Please design the case that holds the motor's stator in a joint drive, used at the hip yaw and elbow of a walking robot. We need 400 a year.

Measure from the front joint face, going back. The reducer's flange, 82 mm across, closes that face, and a shield rim of 70.96 mm enters by 2 mm. The stator's stack is 70 mm across and 10 mm long, and must start at 8 mm. Its windings, 66.4 mm across, stand out 5 mm at both ends. A rear shield of 70.96 mm must seat at 24 mm. Behind it come an O-ring and a 70.6 mm circuit board, and a cover meets the case at 30.1 mm. Four M3 tie screws run from cover to reducer on a 76.5 mm circle.

The motor peaks at 2.1 N m and sheds about 50 W at full rated power. The drive slides into a space 83 mm wide. The room is dry and a little dusty.

Everything here shares one axis, so the case is turned from 6061-T6 tube, which also leads the motor's heat outward. It is 82 mm across, flush with its neighbours, and 30.1 mm long.

The bore does the locating. A 70.05 mm seat leaves 0.05 mm on the diameter for adhesive round the stack. The stator goes in from behind and stops on a 68 mm shoulder at 8 mm, and the 66.4 mm windings pass through that shoulder. The bond has only 2.1 N m to hold.

At each end the bore opens to 71 mm. The front recess is 2 mm deep and centres the shield rim. The rear one starts at 24 mm, where its step is the rear shield's seat, and has room for O-ring and board.

Four 3.4 mm holes for the tie screws are drilled in a jig. They leave 1.05 mm of wall on each side in the 5.5 mm end rims. That is thin, but the screws only clamp the stack lengthwise.

The part in FreeCAD (millimetres):

```python
"""Arm motor housing. Its front joint face lies on z = -29, and it runs back along -z to its cover's seat on z = -59.1."""

import math
import FreeCAD as App
import Part
from FreeCAD import Vector

BOND = 0.05
CLEARANCE = {3: 3.4}  # ISO 273

# Arm drive
DRIVE_D = 82
MOTOR_OUTSIDE = 70
MOTOR_STACK = 10
MOTOR_LENGTH = 20
GEAR_L = 17
BEARING_WIDTH = 10
TIE_COUNT, TIE_D = 4, 3
DRIVE_LIP = 2
RING_FLANGE = 4
SHIELD_T = 2
SHIELD_RIM = 2.5
WINDING_GAP = 1
BOARD_T = 1.6
COVER_FLANGE = 2.5


def polar(radius, angle):
    return radius * math.cos(math.radians(angle)), radius * math.sin(math.radians(angle))


def circle_of(count, diameter, start=0):
    return [polar(diameter / 2, start + k * 360 / count) for k in range(count)]


def turned(*corners):
    """Revolves a profile through corners (diameter, z) about z."""
    points = [Vector(d / 2, 0, z) for d, z in corners]
    profile = Part.Face(Part.makePolygon(points + points[:1]))
    return profile.revolve(Vector(0, 0, 0), Vector(0, 0, 1), 360)


gear_top = -DRIVE_LIP - BEARING_WIDTH
motor_top = gear_top - GEAR_L
stack_top = motor_top - SHIELD_T - WINDING_GAP - (MOTOR_LENGTH - MOTOR_STACK) / 2
motor_bottom = motor_top - 2 * (SHIELD_T + WINDING_GAP) - MOTOR_LENGTH
cover_seat = motor_bottom - SHIELD_RIM - BOARD_T
shield_d = MOTOR_OUTSIDE + 1

top, bottom, seat, shoulder = motor_top, cover_seat, MOTOR_OUTSIDE + BOND, MOTOR_OUTSIDE - 2
housing = turned((DRIVE_D, top), (DRIVE_D, bottom), (shield_d, bottom), (shield_d, motor_bottom + SHIELD_T), (seat, motor_bottom + SHIELD_T),
                 (seat, stack_top), (shoulder, stack_top), (shoulder, top - SHIELD_T), (shield_d, top - SHIELD_T), (shield_d, top))

# Through holes for the tie screws
tie_seat = cover_seat - COVER_FLANGE
grip = motor_top + RING_FLANGE - tie_seat
holes = [Part.makeCylinder(CLEARANCE[TIE_D] / 2, grip + 0.2, Vector(x, y, tie_seat - 0.1))
         for x, y in circle_of(TIE_COUNT, (DRIVE_D + shield_d) / 2, 90 + 180 / TIE_COUNT)]
housing = housing.cut(holes)

result = housing
Part.show(result)
```
